This is an upright side wall of a humanoid's torso frame, 385 mm high between base and top plates. Heights z run from its lower edge, y from mid-depth, rear positive.

- Base and top: M4 screws at y 0 and ±48, 4 mm inside the outer face.
- Front edge, y -62: battery, M4 at z 98 and 250. Rear edge, y 62: electronics panel, M4 at z 43, 198 and 358.
- Battery rail inside: M5 at y ±38, z 68. The battery's flank is 9 mm inside the outer face.
- Covers outside: M3 at y ±46, z 18 and 223.
- Shoulder drive at y 0, z 330: gear outside, 70 mm motor inside, 5 mm apart. It has a 48 mm spigot, and six M3 screws and two 3 mm dowels on a 62 mm circle, one screw straight below the axis, the dowels 30° from vertical, the lower one rearward on the left side and forward on the right. Peak torque 57 N m.

A hoist lifts the 65 kg robot by the top plate. Two per robot, ten a year.

The wall is a frame member and also the mounting web of the shoulder drive, so I make it one piece, milled from 7075 plate on both faces.

It is 8 mm thick, which leaves 2 mm of metal on either side of the M4 threads in its edges. The drive wants only 5 mm between gear and motor, so a 71 mm round pocket, 3 mm deep, lets the motor in from inside. At 57 N m each dowel carries 57 / 0.062 = 0.92 kN. On 3 × 5 mm of aluminium that is 61 MPa, which 7075 bears easily.

Three windows take out weight. Beside the widest, two rails 22 mm wide remain. Half the robot's weight on the hoist puts about 1 MPa in them.

Battery and panel need different heights on front and rear edges. I tap all five heights in both, so the same piece, turned about the vertical, serves the other side. The edge holes are drilled in a jig.

The part in CadQuery (millimetres):

```python
"""Torso side. The left one as drawn, and the right one turned round; it is the web of the shoulder's pitch drive.
Here z is the height above the floor, and the wall's lower edge lies at 982; x counts from the robot's middle, and the outer face lies at 136."""

import cadquery as cq

SHOULDER_Z = 1312
LEAD = 0.5
N7_UNDER = 0.01
PITCH = {4: 0.7}
CLEAR = {3: 3.4, 5: 5.5}
SUNK_HEAD = 2.24  # ISO 10642, times the thread's diameter

SMALL = dict(d=70, web=5, spigot=47 + 1, ring_pcd=62, ring_m=3, ring_pin=3)
LARGE = dict(web=6)
BASE_Z = 976
FRAME_IN = 128
FRAME_OUT = 136
FRAME_Y = 62
TOP_Z = 1367
FRAME_LOW = BASE_Z + LARGE["web"]
FRAME_T = FRAME_OUT - FRAME_IN
FRAME_MID = (FRAME_IN + FRAME_OUT) / 2
FRAME_EDGE_SCREWS = [(0, y) for y in (-48, 0, 48)]
BATTERY_LOW = 1056
RAIL_H = 12
BATTERY_SCREWS = [(0, z) for z in (1080, 1232)]
RAIL_SCREWS = [(y, BATTERY_LOW - RAIL_H / 2) for y in (-38, 38)]
PANEL_SCREWS = [(0, z) for z in (1025, 1180, 1340)]
TORSO_POSTS = [(46, 1000), (46, 1205)]


def tapped(m, depth):
    """The solid of a tapped hole with its core hole and drill point, going down from the origin."""
    core, end = round(m - PITCH[m], 1), depth + 2 * PITCH[m] + 0.5
    return (
        cq.Workplane("XZ")
        .polyline([
            (0, 0), (m / 2, 0), (m / 2, -depth), (core / 2, -depth),
            (core / 2, -end), (0, -end - 0.3 * core),
        ])
        .close()
        .revolve(360, (0, 0, 0), (0, 1, 0))
        .val()
    )


part = cq.Workplane("XY", origin=(FRAME_MID, 0, FRAME_LOW)).box(
    FRAME_T, 2 * FRAME_Y, TOP_Z - FRAME_LOW, centered=(True, True, False)
)

for half, low, high in ((30, 1000, 1038), (40, 1070, 1186), (30, 1204, 1262)):
    part = part.cut(
        cq.Workplane("YZ", origin=(FRAME_IN, 0, (low + high) / 2))
        .rect(2 * half, high - low)
        .extrude(FRAME_T)
        .edges("|X")
        .fillet(12)
    )

part = part.cut(
    cq.Workplane("YZ", origin=(FRAME_IN, 0, SHOULDER_Z))
    .circle(SMALL["d"] / 2 + 0.5)
    .extrude(FRAME_T - SMALL["web"])
)

# The bore, bolt holes and dowel holes of the web
ring_r = SMALL["ring_pcd"] / 2
pin = SMALL["ring_pin"] - N7_UNDER
shoulder = (0, 0, SHOULDER_Z)
part = (
    part.faces(">X").workplane(origin=shoulder)
    .pushPoints([(0, 0)])
    .cskHole(SMALL["spigot"], SMALL["spigot"] + 2 * LEAD, 90)
    .faces(">X").workplane(origin=shoulder)
    .polarArray(ring_r, 90, 360, 6)
    .hole(CLEAR[SMALL["ring_m"]])
    .faces(">X").workplane(origin=shoulder)
    .polarArray(ring_r, -60, 360, 2)
    .cskHole(pin, pin + 2 * LEAD, 90)
)

part = (
    part.faces(">X").workplane(origin=(0, 0, 0))
    .pushPoints(RAIL_SCREWS)
    .cskHole(CLEAR[5], SUNK_HEAD * 5, 90)
    .faces(">X").workplane(origin=(0, 0, 0))
    .pushPoints([(s * y, z) for y, z in TORSO_POSTS for s in (1, -1)])
    .hole(3)
)

for sides, points, depth in (
    (("<Z", ">Z"), FRAME_EDGE_SCREWS, 11.5),
    ((">Y", "<Y"), PANEL_SCREWS + BATTERY_SCREWS, 10.5),
):
    thread = tapped(4, depth)
    for side in sides:
        part = (
            part.faces(side).workplane(origin=(FRAME_MID, 0, 0))
            .pushPoints(points)
            .cutEach(lambda loc: thread.moved(loc), True)
        )

result = part
```
